- Closes the back of a lift-off sheet-steel cover on a welding positioner.
- Datum: x rearward, y from the middle plane, z from the floor.
- Below it is a floor plate with its top at z = 25. Above it is the cover's roof, underside at z = 522, to which it is joined.
- The roof's rear outline runs through (1937, ±617), (2094, ±473) and (2130, ±334). The side walls end at x = 1,937.
- A connector panel, 500 wide and 400 high, stands on the floor plate with its face at x = 2,124. It carries sockets and a stop button that stick out rearward, and it stays in place when the cover is lifted straight up.
- The panel's edges should be covered.
- Dust, spatter and knocks from cable plugs.
- Yearly need: 20.

The wall has to follow a five-sided outline and lift away over a panel full of plugs. One strip of 3 mm S235, laser-cut and bent four times, does this without a seam at the back. It is 497 mm high, so it fills the space between floor plate and roof.

The ends start 3 mm in from the outline's first corners, clear of the side walls' ends, so each joint can be welded along its edge.

The opening for the panel is 460 mm wide and 380 mm high, and it is open at the bottom. A closed window would catch on the sockets when the cover goes up. The wall laps the panel by 20 mm at both sides and at the top. Its inner face is at x = 2,127, 3 mm behind the panel, so the two don't scrape. The opening's upper corners have a 10 mm radius.

The part in CadQuery (millimetres):

```python
"""Rear wall. Here z = 0 is its lower edge, on the floor plate, 25 mm above the floor."""

import math
import cadquery as cq

PLATE, SHEET = 25, 3
HOOD_H = 525
HOOD_Y = 617
HOOD_REAR = [(1937, HOOD_Y), (2094, 473), (2130, 334)]
PANEL_W = 500
PANEL_H = 400
PANEL_LAP = 20


def polar(radius, angle, about=(0, 0)):
    return about[0] + radius * math.cos(math.radians(angle)), about[1] + radius * math.sin(math.radians(angle))


def mirrored(half):
    """A closed outline from its half at +y."""
    return [*half, *[(x, -y) for x, y in half[::-1]]][::-1]


def folded(points, radius=SHEET, t=SHEET):
    """The section of a sheet bent to the left. Its outer face follows the points, the metal lies to their left; radius is the inside radius."""
    points = [cq.Vector(x, y, 0) for x, y in points]
    ways = [(b - a).normalized() for a, b in zip(points, points[1:])]
    lefts = [cq.Vector(-way.y, way.x, 0) for way in ways]
    outer, inner = [], []
    for k, corner in enumerate(points[1:-1]):
        back = (radius + t) * math.tan(ways[k].getAngle(ways[k + 1]) / 2)
        start, end = corner - ways[k] * back, corner + ways[k + 1] * back
        outer.append((start, end))
        inner.append((end + lefts[k + 1] * t, start + lefts[k] * t))

    section = cq.Workplane("XY").moveTo(points[0].x, points[0].y)
    for start, end in outer:
        section = section.lineTo(start.x, start.y).tangentArcPoint(end, relative=False)
    tip = points[-1] + lefts[-1] * t
    section = section.lineTo(points[-1].x, points[-1].y).lineTo(tip.x, tip.y)
    for start, end in reversed(inner):
        section = section.lineTo(start.x, start.y).tangentArcPoint(end, relative=False)
    tip = points[0] + lefts[0] * t
    return section.lineTo(tip.x, tip.y).close()


def make_hood_rear():
    (x0, y0), (x1, y1) = HOOD_REAR[:2]
    start = polar(SHEET, math.degrees(math.atan2(y1 - y0, x1 - x0)), (x0, y0))
    wall = folded(mirrored([start, *HOOD_REAR[1:]])).extrude(HOOD_H - SHEET - PLATE)
    opening = (
        cq.Workplane("YZ", origin=(HOOD_REAR[-1][0], 0, 0))
        .rect(PANEL_W - 2 * PANEL_LAP, 2 * (PANEL_H - PANEL_LAP))
        .extrude(-SHEET)
        .edges("|X")
        .fillet(10)
    )
    return wall.cut(opening)


result = make_hood_rear()
```
